The digging ladder of our robot swings on two pivots, one in each support arm. Please design the piece that carries the pivot's bushes in the arm.

The arm is a 6061 tube, 25.4 mm wide and 50.8 high with a 3.2 wall, bored 30 mm through both sides. Take its inner face as zero and count outward. A fixed post stands at -3 and must keep 2 mm clear of everything on the arm. The pivot is a 16 mm shoulder screw whose head bears at 31. Two flanged dry bushes, 16 bore, 18 outside, 12 long with a 1 mm flange, enter from the two ends. A 1 mm shim goes under the head, and about 0.6 mm of side play should remain.

The load is up to 1.4 kN across the pivot, with slow swings through 16 degrees in dust. Two a year.

A 3.2 mm tube wall is too thin to hold a bush, so a solid sleeve has to bridge the tube. I turn it from 6061, which welds to the arm.

The stack fixes its length. From the head at 31 I take 0.6 play, the 1 mm shim and a 1 mm bush flange, which leaves the outer end at 28.4. The inner end is flush with the tube, so only a bush flange stands out there and the post keeps its 2 mm.

The body is 29.8 mm in diameter, to slip into the 30 mm holes. The outer 3 mm forms a 36 mm flange that stops on the tube and takes the weld round its edge. The bore is 18 mm right through with 0.5 mm lead-ins. It is reamed after welding, because the heat would pull a finished bore out of round. Two 12 mm bushes carry 1,400 / (16 x 24) = 3.6 MPa.

The part in build123d (millimetres):

```python
"""Arm boss."""

from build123d import *

SLIM = 25.4
LEAD_IN = 0.5
BOSS_D, BOSS_FLANGE_D, BOSS_FLANGE_T = 30, 36, 3
BUSH_D = 18


def outline(*corners, plane=Plane.XZ):
    with BuildSketch(plane) as sketch:
        with BuildLine():
            Polyline(*corners, close=True)
        make_face()
    return sketch.sketch


def make_boss(*bore):
    """Welded round its flange; its other end, at the origin, is flush with the tube. bore runs from the flange to that end."""
    r, flange, top, c = BOSS_D / 2 - 0.1, BOSS_FLANGE_D / 2, SLIM + BOSS_FLANGE_T, LEAD_IN
    with BuildPart() as boss:
        revolve(outline((bore[-1][0] + c, 0), (r - c, 0), (r, c), (r, SLIM), (flange, SLIM), (flange, top - c), (flange - c, top), (bore[0][0] + c, top), (bore[0][0], top - c), *bore))
    return boss.part


result = make_boss((BUSH_D / 2, LEAD_IN))
```
